- Shaft of a hand winch whose brake is closed by the load: the drum screws along the shaft and squeezes a ratchet between two friction discs.
- Datum: the crank-side end face; sizes run inward.
- 0 to 9 mm: bearing, 30.2 mm bore.
- From 9.3 mm: disc 1.5 mm, ratchet 4 mm, disc 1.5 mm; bores 18.1 to 18.3 mm, discs 36 mm outside. The shaft must back the first disc.
- From 16.3 mm: drum, with an 18.2 mm bore to 27 mm, then M16 x 2 thread to 64.3 mm.
- 65 to 69 mm: bush, 12.05 mm bore, with a flange outside.
- Crank: plugs in by hand with a 9 mm square, 12 mm long.
- Torque: 20 Nm.
- Wound the wrong way, the drum jams on the housing and pulls the shaft with up to 7 kN; the far end must hold this.
- Damp; 1,200 a year.

Every neighbour but the crank slides on from the far end, so the diameters step down that way: 30, 18, M16 and 12 mm. It is turned from stainless 303, which cuts clean threads and doesn't rust in a damp housing.

The 30 mm collar runs in the large bearing, and its inner face backs the first friction disc. Discs and ratchet ride on the 18 mm seat. A relief 4 mm wide and 13 mm across lets the thread run out. This is the thinnest solid section under the crank's torque: 16 x 20 Nm / (π x 13³) = 46 MPa.

The crank's socket is a 9.2 mm square, broached 12 mm deep over a drilled hole that gives the chips room.

The far end is tapped M8 for a screw and a wide washer, which take the 7 kN: about 190 MPa in the screw. The journal ends 0.1 mm beyond the bush's flange, so the washer clamps on the shaft and leaves the bush free.

CAD program (FreeCAD, mm):

```python
"""Axle. The datum, its crank-side end face, lies at Z = 34; sizes from it run toward -Z."""

import FreeCAD as App
import Part
from FreeCAD import Vector

CHASSIS_T = 3
CHASSIS_IN = 31
COLLAR_D = 30
SEAT_D = 18
THREAD_D = 16
JOURNAL_D = 12
COLLAR_Z, SEAT_Z, THREAD_Z, AXLE_END, AXLE_TAP = 24.7, 12, (8, -30.8), -35.1, 12
SQUARE, SQUARE_L = 9, 12
CHASSIS_OUT = CHASSIS_IN + CHASSIS_T


def axle_outline():
    top, end = THREAD_Z
    return [(0, AXLE_END), (JOURNAL_D / 2 - 0.5, AXLE_END), (JOURNAL_D / 2 - 0.02, AXLE_END + 0.5), (JOURNAL_D / 2 - 0.02, end), (THREAD_D / 2 - 1.3, end),
            (THREAD_D / 2, end + 1.3), (THREAD_D / 2, top), ((THREAD_D - 3) / 2, top), ((THREAD_D - 3) / 2, SEAT_Z),
            (SEAT_D / 2 - 0.04, SEAT_Z), (SEAT_D / 2 - 0.04, COLLAR_Z),
            (COLLAR_D / 2 - 0.05, COLLAR_Z), (COLLAR_D / 2 - 0.05, CHASSIS_OUT), (0, CHASSIS_OUT)]


# M16 in the drum
points = [Vector(x, 0, z) for x, z in axle_outline()]
profile = Part.Face(Part.makePolygon(points + points[:1]))
axle = profile.revolve(Vector(0, 0, 0), Vector(0, 0, 1), 360)

# M8, for the screw that takes the jammed drum's thrust
for d, depth in ((8, AXLE_TAP), (6.8, AXLE_TAP + 3)):
    axle = axle.cut(Part.makeCylinder(d / 2, depth, Vector(0, 0, AXLE_END)))

side = SQUARE + 0.2
bore = Part.makeCylinder(side / 2, SQUARE_L + 3, Vector(0, 0, CHASSIS_OUT), Vector(0, 0, -1))
socket = Part.makeBox(side, side, SQUARE_L, Vector(-side / 2, -side / 2, CHASSIS_OUT - SQUARE_L))

result = axle.cut(bore).cut(socket)
Part.show(result)
```
